A robot's gripper holds four plastic laboratory cages in a row between two steel channels. Between each cage end and the channel's web sits one of these parts.

- Channel: 24 mm high inside and 27 mm deep, open towards the cage.
- The cage's rim enters the channel. It is 10 mm high, 230 mm wide with 22 mm corner radii, and stands out 15 mm from the cage's wall.
- At least 8 mm of the rim must lie inside the channel, because its lower leg carries the cage.
- Cages stand at 235 mm pitch.
- One drive closes all four with 830 N together, yet their lengths differ by about 1 mm.
- Water, detergent and bedding dust.
- Eight for each gripper, 800 a year.

Since one bar closes on four cages of unequal length, something must give at each end, or the longest cage takes all the force. A thick block of NBR rubber does that and stands the wash water.

The thickness does two jobs. At 18 mm it leaves 9 mm of the channel's depth for the rim, which is more than the 8 mm asked. And a squeeze of half a millimetre is only 3 per cent of it, so in a soft grade the shortest cage is still gripped, though less firmly than the longest. On average each cage gets about 830 / 4 ≈ 208 N, roughly 0.12 MPa on the straight part of its rim. The pad meets only 9 mm of the rim's height there, since the rim rests on the lower leg and the pad starts 1 mm above it.

The pad is 200 mm long, which covers the 186 mm between the rim's corners and stays clear of the next pad. At 22 mm high it has 1 mm to spare above and below, where the rubber can bulge. It is cut from sheet with 2 mm corners, and glued to the web.

The model, in build123d:

```python
"""Clamp pad."""

import math
from build123d import *

CLAMP_PAD = (200, 22, 18)


def polar(radius, angle, centre=(0, 0)):
    return centre[0] + radius * math.cos(math.radians(angle)), centre[1] + radius * math.sin(math.radians(angle))


def corners(wide, high, centre=(0, 0)):
    return [(centre[0] + u * wide / 2, centre[1] + v * high / 2) for u, v in ((-1, -1), (1, -1), (1, 1), (-1, 1))]


def oblong(wide, high, r=0, centre=(0, 0)):
    return [(u, v, r) for u, v in corners(wide - 2 * r, high - 2 * r, centre)]


WAYS = {"+x": (1, 0, 0), "-x": (-1, 0, 0), "+y": (0, 1, 0), "-y": (0, -1, 0), "+z": (0, 0, 1), "-z": (0, 0, -1)}


def across(axis, level):
    """The plane square to an axis; its coordinates are the other two, in the order x, y, z."""
    return {"x": Plane.YZ.offset(level), "y": Plane.XZ.offset(-level), "z": Plane.XY.offset(level)}[axis[-1]]


def stand(way, level, spot=(0, 0), turn=0):
    """A place on that plane, with its z along the way."""
    plane = across(way, level)
    return Location(Plane(plane.from_local_coords(spot), plane.x_dir, WAYS[way])) * Rot(0, 0, turn)


def tangents(circles):
    """The angle on each circle at which the outline leaves it for the next."""
    pairs = zip(circles, circles[1:] + circles[:1])
    return [math.degrees(math.atan2(b[1] - a[1], b[0] - a[0]) - math.acos(round((a[2] - b[2]) / math.dist(a[:2], b[:2]), 10))) for a, b in pairs]


def outline(circles, plane=Plane.XY):
    """The sketch that wraps the circles with tangent lines."""
    with BuildSketch(plane) as sketch:
        if len(circles) == 1:
            with Locations(circles[0][:2]):
                Circle(circles[0][2])
        else:
            leaves = tangents(circles)
            with BuildLine():
                for k, (a, b) in enumerate(zip(circles, circles[1:] + circles[:1])):
                    if a[2]:
                        sweep = (leaves[k] - leaves[k - 1]) % 360 - 360 * (a[2] < 0)
                        ThreePointArc(*[polar(a[2], leaves[k - 1] + share * sweep, a) for share in (0, 0.5, 1)])
                    start, end = polar(a[2], leaves[k], a), polar(b[2], leaves[k], b)
                    if math.dist(start, end) > 1e-4:
                        Line(start, end)
            make_face()
    return sketch.sketch


def prism(circles, axis, start, end, mode=Mode.ADD):
    extrude(outline(circles, across(axis, min(start, end))), amount=abs(end - start), dir=WAYS["+" + axis], mode=mode)


def spin(profile, axis="z", centre=(0, 0), mode=Mode.ADD):
    place = Plane(stand("+" + axis, 0, centre, 47))
    with BuildSketch(Plane(place.origin, place.x_dir, -place.y_dir)) as half:
        with BuildLine():
            Polyline(*[p[:2] for k, p in enumerate(profile) if p != profile[k - 1]], close=True)
        make_face()
        for r, level, radius in (p for p in profile if len(p) > 2):
            fillet(half.vertices().sort_by_distance((r, level))[0], radius)
    revolve(half.sketch, Axis(place.origin, place.z_dir), mode=mode)


def machine(cuts):
    for cut in cuts.values():
        if cut.kind == "pocket":
            prism(cut.spots, cut.way[1], cut.level, cut.level - cut.depth * sum(WAYS[cut.way]), Mode.SUBTRACT)
        else:
            add([place * spun(cut.profile()) for place in cut.places()], mode=Mode.SUBTRACT)


def spun(profile, cuts=None):
    with BuildPart() as piece:
        spin(profile)
        machine(cuts or {})
    return piece.part


CLAMP_PAD_OUTLINE = oblong(*CLAMP_PAD[:2], 2)
circles = CLAMP_PAD_OUTLINE
thickness = CLAMP_PAD[2]
cuts = None

with BuildPart() as piece:
    extrude(outline(circles), amount=thickness)
    machine(cuts or {})

result = piece.part
```
